This part stands on a belt sander's base, carries every axis, and gives a level rest from which a blade meets the 15° belt. Datum: middle of its length, front face, top of the base; x right, y up, z forward, in mm.

- Base: 160 long, M4 screws at x −65, 0, 65, z −14.
- Motor, behind: axis (54, 63.5), can 48, boss 17.5, M4 screws 14.5 either side.
- Idler axle M8 (−61.8, 32.0); arm pivot M6 (−4.5, 22).
- The arm's 5 mm pin reaches to z −2, on a 21 radius about the pivot. Its swing must end at 122° and 150° from x.
- Platen screws M4 (12.0, 52.2), (−7.3, 47.1); press-in spring stud M4 (46, 47.5).
- Belt: z 9.5 to 39.5, 0.5 thick, upper face through (−38, 51.3), climbing right.

Loads: 20 N on the rest, 30 N on the platen at z 39.5. Wet blades. 3,000 a year.

The angle between rest and belt is the point of this part, so both come from one piece: 2 mm stainless 304, laser-cut with the axes in one set-up, then folded twice. Only the stud's 4 mm hole is drilled afterwards.

A 22 mm flange folds back for the base screws. The rest folds forward, 42 mm long and reaching 38 mm. Its top is at y = 54.5, which leaves 1.2 mm between its underside and the belt. Loaded at its outer edge, the fold sees 20 x 38 / 28 = 27 MPa. Bends have a 2 mm inside radius.

Between rest and motor the top edge slopes with the belt, 6 mm below its back, so a long blade can pass over. The motor's end is a round tower of 26 mm radius, just covering the can.

The pin runs in a curved slot 6.2 mm wide, whose ends stop the arm at the two angles. No extra stops are needed.

CAD program (CadQuery, mm):

```python
"""Upright. The origin is the brief's datum, but here z is up and y runs back."""

import cadquery as cq
from math import cos, degrees, radians, sin, tan

M4 = 4
M5 = 5
CLEAR_M4, CLEAR_M6, CLEAR_M8 = 4.5, 6.4, 8.4
SHEET = 2
LENGTH = 160
SLOPE, SPAN = 15, 120
TOWER_R = 26
MOTOR = cq.Vector(LENGTH / 2 - TOWER_R, 63.5)
TREAD_D = 23
BEARING_D = 24


def polar(length, angle):
    return cq.Vector(length * cos(radians(angle)), length * sin(radians(angle)))


def under_belt(down_slope, depth):
    """A place measured from where the top run meets the pulley: down the slope, and below the belt's back."""
    return MOTOR + polar(TREAD_D / 2 - depth, SLOPE + 90) - polar(down_slope, SLOPE)


IDLER = under_belt(SPAN, BEARING_D / 2)
GUIDE_W, GUIDE_H, GUIDE_REACH, CORNER_R = 42, 54.5, 38, 3
EDGE_DROP = 6  # of the sloping edge below the belt
FLANGE_W = 22
FLANGE_SCREWS = [(x, 14) for x in (-65, 0, 65)]
PLATEN_GAP = 1
PLATEN_AT = 53.5
PLATEN_SCREW_DROP = 10.5
PLATEN_SCREW_PITCH = 20
PLATEN_SCREWS = [under_belt(PLATEN_AT + i * PLATEN_SCREW_PITCH / 2, PLATEN_GAP + PLATEN_SCREW_DROP) for i in (-1, 1)]
PIVOT = cq.Vector(-4.5, 22)
POST_LEG = 21
POST_ANGLE = 135
ARM_LIFT, ARM_DROP, SLOT_PLAY = 15, 13, 0.6  # belt paths from 324.6 to 334.9
ANCHOR = cq.Vector(46, 47.5)
MOTOR_PITCH = 29
BOSS_D = 17.5
MOTOR_SCREWS = [MOTOR + cq.Vector(i * MOTOR_PITCH / 2, 0) for i in (-1, 1)]


def upright_wall(bottom, guide_top):
    """The upright's wall, between the two heights at which its flanges end."""
    left, right, tower = -LENGTH / 2, LENGTH / 2, MOTOR.x - TOWER_R
    edge = under_belt(0, EDGE_DROP)
    notches = [(x, edge.y + (x - edge.x) * tan(radians(SLOPE))) for x in (tower, left + GUIDE_W)]
    wall = (
        cq.Workplane("XZ")
        .moveTo(right, MOTOR.y)
        .threePointArc((MOTOR.x, MOTOR.y + TOWER_R), (tower, MOTOR.y))
        .lineTo(*notches[0])
        .lineTo(*notches[1])
        .lineTo(left + GUIDE_W, guide_top)
        .lineTo(left, guide_top)
        .lineTo(left, bottom)
        .lineTo(right, bottom)
        .close()
        .extrude(-SHEET)
    )
    for x, z in notches:
        wall = wall.edges("|Y").edges(cq.selectors.NearestToPointSelector((x, SHEET / 2, z))).fillet(SHEET / 2)
    for places, d in ([MOTOR], BOSS_D + 0.3), (MOTOR_SCREWS + PLATEN_SCREWS, CLEAR_M4), ([PIVOT], CLEAR_M6), ([IDLER], CLEAR_M8):
        wall = wall.cut(cq.Workplane("XZ").pushPoints(places).circle(d / 2).extrude(-SHEET))

    # The post's tip runs in this slot behind the arm, and its ends stop the arm
    lost = degrees(SLOT_PLAY / POST_LEG)
    start, end = POST_ANGLE - ARM_DROP + lost, POST_ANGLE + ARM_LIFT - lost
    middle = (start + end) / 2
    r = M5 / 2 + SLOT_PLAY
    first = PIVOT + polar(POST_LEG + r, start)
    slot = (
        cq.Workplane("XZ")
        .moveTo(first.x, first.y)
        .threePointArc(PIVOT + polar(POST_LEG + r, middle), PIVOT + polar(POST_LEG + r, end))
        .threePointArc(PIVOT + polar(POST_LEG, end) + polar(r, end + 90), PIVOT + polar(POST_LEG - r, end))
        .threePointArc(PIVOT + polar(POST_LEG - r, middle), PIVOT + polar(POST_LEG - r, start))
        .threePointArc(PIVOT + polar(POST_LEG, start) + polar(r, start - 90), first)
        .close()
        .extrude(-SHEET)
    )
    return wall.cut(slot)


def folded_leg(plane, reach, width, t):
    """A flange with its bend. The plane's origin is the outer corner, x runs out along the flange, y back along the wall."""
    bend = cq.Vector(2 * t, 2 * t)
    return (
        cq.Workplane(plane)
        .moveTo(0, 2 * t)
        .threePointArc(bend + polar(2 * t, 225), (2 * t, 0))
        .lineTo(reach, 0)
        .lineTo(reach, t)
        .lineTo(2 * t, t)
        .threePointArc(bend + polar(t, 225), (t, 2 * t))
        .lineTo(t, 3 * t)
        .lineTo(0, 3 * t)
        .close()
        .extrude(width / 2, both=True)
        .edges("|Z")
        .edges(cq.selectors.DirectionMinMaxSelector(plane.xDir, True))
        .fillet(CORNER_R)
    )


flange = folded_leg(cq.Plane((0, 0, 0), (0, 1, 0), (1, 0, 0)), FLANGE_W, LENGTH, SHEET)
guide = folded_leg(cq.Plane(((GUIDE_W - LENGTH) / 2, SHEET, GUIDE_H), (0, -1, 0), (1, 0, 0)), GUIDE_REACH + SHEET, GUIDE_W, SHEET)

upright = (
    upright_wall(2 * SHEET, GUIDE_H - 2 * SHEET)
    .union(flange)
    .union(guide)
    .cut(cq.Workplane("XY").pushPoints(FLANGE_SCREWS).circle(CLEAR_M4 / 2).extrude(2 * SHEET))
    .cut(cq.Workplane("XZ").pushPoints([ANCHOR]).circle(M4 / 2).extrude(-2 * SHEET))
)

result = upright
```
